We are building narrow wheels for a crop sprayer and need the hoop that carries the tyre.

The finished wheel is 330 mm in radius and 30 mm wide. Solid rubber is cured straight on to the hoop: 8 mm on the tread with 12 mm lugs on top, and 2.5 mm on each flank, reaching 18 mm inward from the hoop's tread. Six spokes, 16 mm thick and evenly spaced, are welded to the inside. A gear case inside the wheel reaches 233 mm from the axle.

The worst wheel carries 1 kN, so every stretch between spokes is bent once a turn, for the machine's life. A furrow may push sideways with 600 N. The curing mould grips the hoop, so it must be round. 200 a year.

Taking the rubber off the wheel's size leaves a hoop 310 mm in outer radius and 25 mm wide. Fatigue between the spokes sets the rest.

A square tube of 25 x 25 x 2.5 is stiff both ways, for weight and for furrows. The spokes stand 311 mm apart along it. Under 1 kN the moment lies between FL/8 and FL/4, or 39 to 78 N m; with 1,350 mm³ that is 29 to 58 MPa. The spoke welds and the hoop's own butt weld raise it locally, so they are the places to test for fatigue. A flat band of the same width would be far weaker between spokes.

The tube is rolled into a hoop and its ends are butt welded. The inner face, at 285 mm radius, is flat over 15 mm, nearly the spoke's full width, which keeps the weld simple. It leaves 52 mm to the gear case. The tread and the outer 18 mm of the flanks stay unpainted, so that the rubber can bond; the rest is painted against rust.

The model, in CadQuery:

```python
"""Rim."""

import cadquery as cq

RIM = (25, 25, 2.5)
RIM_R = 310


def rim_form(inset):
    """The rim's outside, or with inset its inside."""
    w, h, wall = RIM
    return (
        cq.Workplane("XY")
        .workplane(offset=-h / 2 + inset)
        .circle(RIM_R - inset)
        .circle(RIM_R - w + inset)
        .extrude(h - 2 * inset)
        .edges("%CIRCLE")
        .fillet(2 * wall - inset)
    )


result = rim_form(0).cut(rim_form(RIM[2]))
```
